Needed 1,200 times a year, this piece clamps a drone's carbon propeller down on its motor. The hub's flat top is 36 mm across, with a 10 mm bore and four M3 screws on a 20 mm circle, whose heads are 5.7 mm wide. A loose centring bush, 9.94 mm outside, ends 0.2 mm below that top and must not climb out, and a 6 mm pin inside it ends 1 mm below. The propeller lifts with 100 N, takes up to 3.7 N m and turns at up to about 4,100 rpm outdoors.

Four small screw heads directly on the carbon would press on very little area, so the cap is a plain disc that spreads their force. At an assumed 1 kN a screw, 4 kN over about 590 mm2 is 7 MPa on the hub. Lift adds only 25 N a screw.

It is turned from 6061-T6 bar, which keeps it round and balanced, and the four 3.4 mm holes are drilled on the 20 mm circle. The disc is 30 mm across, inside the hub's 36, and 3 mm thick. The screw heads reach out to radius 12.9, so they sit wholly on the flat, which ends at radius 14 where a 1 mm chamfer begins. The 6 mm centre hole is smaller than the bush, so the cap keeps the bush in.

CAD program (FreeCAD, mm):

```python
"""Propeller cap."""

import math
import FreeCAD as App
import Part
from FreeCAD import Vector


def sin(degrees):
    return math.sin(math.radians(degrees))


def cos(degrees):
    return math.cos(math.radians(degrees))


CLEAR = {2.2: 2.5, 2.5: 2.9, 3: 3.4, 4: 4.5}  # clearance holes
DIAGONALS = (45, 135, 225, 315)
PROP_CIRCLE = 20
CAP_D, CAP_T, CAP_BORE, CAP_EDGE = 30, 3, 6, 1


def on_circle(diameter, angles):
    return [Vector(diameter / 2 * cos(a), diameter / 2 * sin(a), 0) for a in angles]


PROP_HOLES = on_circle(PROP_CIRCLE, DIAGONALS)

cap = Part.makeCylinder(CAP_D / 2, CAP_T)
top_edges = [e for e in cap.Edges if abs(e.CenterOfMass.z - CAP_T) < 1e-6]
cap = cap.makeChamfer(CAP_EDGE, top_edges)

holes = [Part.makeCylinder(CAP_BORE / 2, CAP_T + 2, Vector(0, 0, -1))]
for p in PROP_HOLES:
    holes.append(Part.makeCylinder(CLEAR[3] / 2, CAP_T + 2, p - Vector(0, 0, 1)))
cap = cap.cut(holes)

result = cap
Part.show(result)
```
